Design the piece that holds the trainer's hub down on its shaft and finishes the top of the joint, right in front of the patient.

Datum is the top of the hub's 25 mm spigot, which lies flush with the arm round it. The shaft ends 0.5 mm below, with an M5 thread 9 deep. Three M4 holes on a 34 mm circle come out at the arm's top and should disappear. A polished cap, 25.9 across and 1.5 thick, gets glued on last and hides whatever fastens your piece; a dealer must be able to lift it with a blade. The patient's hand moves close above it. Disinfectant every day, 600 pieces a year.

The M4 holes reach 19 mm from the axis, so a disc of 40 mm covers them with 1 mm to spare. It bears on the hub's spigot, and because the shaft ends 0.5 mm lower, the screw pulls the hub down and doesn't lock against the shaft.

A countersunk M5 needs little height, so 4.5 mm of thickness is enough: its head lies 0.1 mm under the floor of the cap's recess, and about 1 mm of full bore remains beneath the cone. The recess is 26 mm across and 0.5 deep. It centres the cap and leaves 1 mm of it standing proud. But the glued joint lies 0.5 mm down, behind a gap of only 0.05 mm at the side, where no blade gets in. So the cover has a notch at the recess's edge: one plunge of a 6 mm end mill, centred 14 mm from the axis and 1.5 mm deep from the top face. It reaches 2 mm under the cap and leaves 3 mm of metal below. A cloth passes over it, so the daily cleaning takes a swab there.

I turn it from 6061 bar, with a 1 mm radius round the top edge for hands and cloths, mill and deburr the notch, and anodise it black.

CAD program (build123d, mm):

```python
"""Hub cover. Clamps the hub on the shaft, and hides the arm's tapped holes."""

from build123d import *

CLEAR = {2: 2.2, 3: 3.4, 4: 4.5, 5: 5.5}
SUNK = {3: 6.72, 4: 8.96, 5: 11.2}  # ISO 10642 heads
GLUE_GAP = 0.1
COVER_D = 40
COVER_H = 4.5
COVER_EDGE = 1
CAP_D = 26
CAP_SINK = 0.5
BLADE_NOTCH_D, BLADE_NOTCH_R, BLADE_NOTCH_DEPTH = 6, 14, 1.5  # lets a blade under the glued cap
UP = (Align.CENTER, Align.CENTER, Align.MIN)

with BuildPart() as cover:
    Cylinder(COVER_D / 2, COVER_H, align=UP)
    fillet(cover.edges().sort_by(Axis.Z)[-1], COVER_EDGE)
    with Locations((0, 0, COVER_H)):
        Hole(CAP_D / 2, CAP_SINK)
    with Locations((0, 0, COVER_H - CAP_SINK)):
        CounterSinkHole(CLEAR[5] / 2, SUNK[5] / 2 + GLUE_GAP, counter_sink_angle=90)
    with Locations((BLADE_NOTCH_R, 0, COVER_H)):
        Hole(BLADE_NOTCH_D / 2, BLADE_NOTCH_DEPTH)

result = cover.part
```
